A wiper motor finds its park position through sliding contacts on a turning disc. This spring carries one of them. Sizes count from the top of the brass terminal it sits on and from the axis of the rivet that holds it.
- The terminal is 6.3 mm wide. The rivet's shank is 2 mm.
- The disc's face lies 7.5 mm above the terminal, parallel to it.
- The contact touches the disc 22 mm from the rivet's axis. It is a rivet with a 2 mm shank and a domed head 1.2 mm high.
- Contact force is about 2 N, over the disc's wobble and wear.
- Three fingers lie side by side, 9 mm apart.
- The spring carries the motor's current, 3.5 A at most in running.
- Two million turns, in grease vapour.
- 900,000 a year.

Phosphor bronze springs well, conducts and solders, so one strip does the whole job. It is 0.4 mm thick.

The root is 6.3 mm wide like the terminal, for riveting and soldering. The arm narrows to 4 mm to be supple, and leaves 5 mm to its neighbour. It climbs from 4 to 18.5 mm, then runs level, so that the contact's head meets the disc squarely. Both rivet holes are 2.1 mm.

The arm gives about 1 N per millimetre. It is bent 6 degrees further than it sits, so it is pressed back 1.9 mm and holds about 2 N. A tenth of a millimetre of wobble or wear then changes little. The stress at the bend is 2 N x 18 mm / 0.107 mm³ = 340 MPa, which asks for spring temper, and for bends of 1 mm radius to suit it.

It is stamped and bent in a progressive die.

The part in OpenSCAD (millimetres):

```openscad
// Contact finger, drawn as it sits under the disc. Made to this shape it would not press: the die bends the arm 6 degrees further up at its lower bend.

$fn = 96;

FACE = 12;
WORM_Z = -42;
RIM = -55;
GASKET_T = 2;
GASKET_SQUEEZE = 0.35;
BLADE_W = 6.3;
BLADE_T = 0.8;
RIVET_D = 2;
RIVET_DOME = 1.2;
FINGER_T = 0.4;
FINGER_W = 4;
FINGER_REACH = 22;
WHEEL_UNDER = WORM_Z - FACE / 2;
COVER_Z = RIM - GASKET_T * (1 - GASKET_SQUEEZE);
RIVET_HOLE = RIVET_D + 0.1;
FINGER_Z = COVER_Z + BLADE_T;
eps = 0.01;

function arc(centre, r, from, to, steps = 12) =
    [for (i = [0:steps])
        let (a = from + (to - from) * i / steps)
        centre + r * [cos(a), sin(a)]];

// Strip bent along its middle line in y and z.
module strip(run, t, r, width) {
    start = run[0];
    low = run[1];
    high = run[2];
    end = run[3];
    slope = atan2(high[1] - low[1], high[0] - low[0]);
    setback = (r + t / 2) * tan(slope / 2);
    low_centre = low + [-setback, r + t / 2];
    high_centre = high + [setback, -r - t / 2];
    under = concat(
        [start - [0, t / 2]],
        arc(low_centre, r + t, -90, slope - 90),
        arc(high_centre, r, slope + 90, 90),
        [end - [0, t / 2]]
    );
    over = concat(
        [end + [0, t / 2]],
        arc(high_centre, r + t, 90, slope + 90),
        arc(low_centre, r, slope - 90, -90),
        [start + [0, t / 2]]
    );
    rotate([90, 0, 90])
        linear_extrude(width, center = true)
            polygon(concat(under, over));
}

FINGER_PAD = WHEEL_UNDER - RIVET_DOME - FINGER_Z - FINGER_T / 2;
FINGER_RUN = [
    [-3.5, FINGER_T / 2],
    [4, FINGER_T / 2],
    [FINGER_REACH - 3.5, FINGER_PAD],
    [FINGER_REACH + 2.5, FINGER_PAD]
];

module finger_outline(end) {
    root = BLADE_W / 2;
    blade = FINGER_W / 2;
    side = [[root, FINGER_RUN[0][0]], [root, 2], [blade, 3.2], [blade, end]];
    polygon(concat(side, [for (i = [len(side) - 1:-1:0]) [-side[i][0], side[i][1]]]));
}

module outline() {
    translate([0, 0, -eps])
        linear_extrude(10)
            difference() {
                finger_outline(FINGER_REACH + 5);
                for (y = [0, FINGER_REACH])
                    translate([0, y])
                        circle(d = RIVET_HOLE);
            }
}

module finger() {
    intersection() {
        strip(FINGER_RUN, FINGER_T, 1, BLADE_W + 2 * eps);
        outline();
    }
}

finger();
```
